- Holds the fixed end of a cable chain beside the saddle of a stone saw. The other end moves up and down with the head.
- Datum: the outer face of the saddle's side rib, and the milled back of the saddle plate.
- Rib: two M5 threads, 90 and 120 behind the plate, at one height.
- Chain: 108 wide, centred 83 out from the rib. Its end tab is 2 thick and lies flat against a plane 48 behind the saddle plate, facing forward. Two M4 screws hold it, 64 apart and level with the M5 threads. They go in from the front, without loose nuts, so that one person can change the chain.
- Load: about 60 N of chain, cables and hoses, standing on the tab. The chain is 45 thick; it rises from there, and loops forward and down to the head, with its two runs 300 apart.
- Splashes of water. 120 a year.

Two planes at right angles have to be joined, so an angle with one bend does it. One leg lies on the rib and carries the M5 holes. The other stands out 137 mm from the rib, just enough to back the whole width of the chain.

Without nuts, the M4 screws need threads in the sheet. At 4 mm it gives them one diameter, and an M4 x 6 passes through the 2 mm tab and ends flush.

The bracket is 50 high, which makes the outer leg stiff against the weight. 60 N at 83 mm makes 5 N m, or 3 MPa on a 4 x 50 section; the same 5 N m twists the leg on the rib, with about 20 MPa. The loop's overhang twists the outer leg. Even with all 60 N at the middle of the loop, 175 mm in front of the leg, that is 10.5 N m and about 40 MPa, and S235 yields in shear at about 135 MPa. Strength plays no part in the choice, then; the thread does.

I have it cut from S235 sheet, bent once, tapped, and painted against the splashes, with the M4 threads plugged. The front of the outer leg lies exactly 48 behind the saddle plate, so the chain stands straight.

The model, in build123d:

```python
"""Z chain bracket."""

from build123d import *

RIGHT = (1, 0, 0)
FRONT = (0, -1, 0)
CUT = Mode.SUBTRACT
CLEAR = {3: 3.4, 4: 4.5, 5: 5.5, 6: 6.6, 8: 9, 10: 11, 12: 13.5}
SHEET = 2
PLATE = 20
SEAT_STOCK = 4


def grid(xs, ys, zs):
    """Every point with one of these x, y and z; a single number stands for itself."""
    xs, ys, zs = (v if isinstance(v, (tuple, list)) else (v,) for v in (xs, ys, zs))
    return [(x, y, z) for x in xs for y in ys for z in zs]


def about(half, centre=0):
    return (centre - half, centre + half)


def facing(point, way):
    """A place whose z axis points this way."""
    return Location(Plane(Vector(point), z_dir=way))


RAIL = {30: dict(width=28, height=26, pitch=80, screw=8, head=(14, 12), block=(60, 97, 45), holes=(40, 40), thread=8, depth=10),
        20: dict(width=20, height=17.5, pitch=60, screw=5, head=(9.5, 8.5), block=(44, 77, 30), holes=(32, 36), thread=5, depth=6)}  # HGR rails, HGH blocks
GUIDE_H = RAIL[30]["block"][2]
BRIDGE_Y = 420
X_PAD = PLATE - SEAT_STOCK
CHAIN_H = 45
SADDLE_Y = BRIDGE_Y - X_PAD - GUIDE_H
SADDLE_HALF = 200
Z_CHAIN_X = 283
Z_CHAIN_W = 108
Z_CHAIN_R = 150
BRACKET, Z_BRACKET_SCREWS = 4, (90, 120)
SWIVEL_Y = -105
CHAIN_BOX_Y = 165


def rod(points, way, d, length, mode=Mode.ADD):
    """Cylinders that start at these points and run this way."""
    with Locations(*[facing(p, way) for p in points]):
        Cylinder(d / 2, length, align=(Align.CENTER, Align.CENTER, Align.MIN), mode=mode)


def drill(points, way, d, depth):
    """Holes in a face that looks this way. One of a thread's major diameter is tapped."""
    rod(points, -Vector(way), d, depth, CUT)


def bent_strip(plane, points, t, length):
    """Sheet bent along parallel lines: the points lie on its mid-plane, the inside radius is its thickness."""
    with BuildSketch(plane) as profile:
        with BuildLine():
            FilletPolyline(*points, radius=1.5 * t)
        trace(line_width=t)
    extrude(profile.sketch, length / 2, dir=plane.z_dir, both=True)


def chain_holes(width):
    return about(width / 2 - 22)


Z_CHAIN_REAR = SWIVEL_Y + CHAIN_BOX_Y + SHEET + CHAIN_H + 2 * Z_CHAIN_R - SADDLE_Y

t, reach = BRACKET, Z_CHAIN_X - SADDLE_HALF
with BuildPart() as bracket:
    bent_strip(Plane.XY, [(t / 2, Z_BRACKET_SCREWS[1] + 14), (t / 2, Z_CHAIN_REAR + t / 2), (reach + Z_CHAIN_W / 2, Z_CHAIN_REAR + t / 2)], t, 50)
    drill(grid(t, Z_BRACKET_SCREWS, 0), RIGHT, CLEAR[5], t)
    drill(grid([reach + x for x in chain_holes(Z_CHAIN_W)], Z_CHAIN_REAR, 0), FRONT, 4, t)

result = bracket.part
```
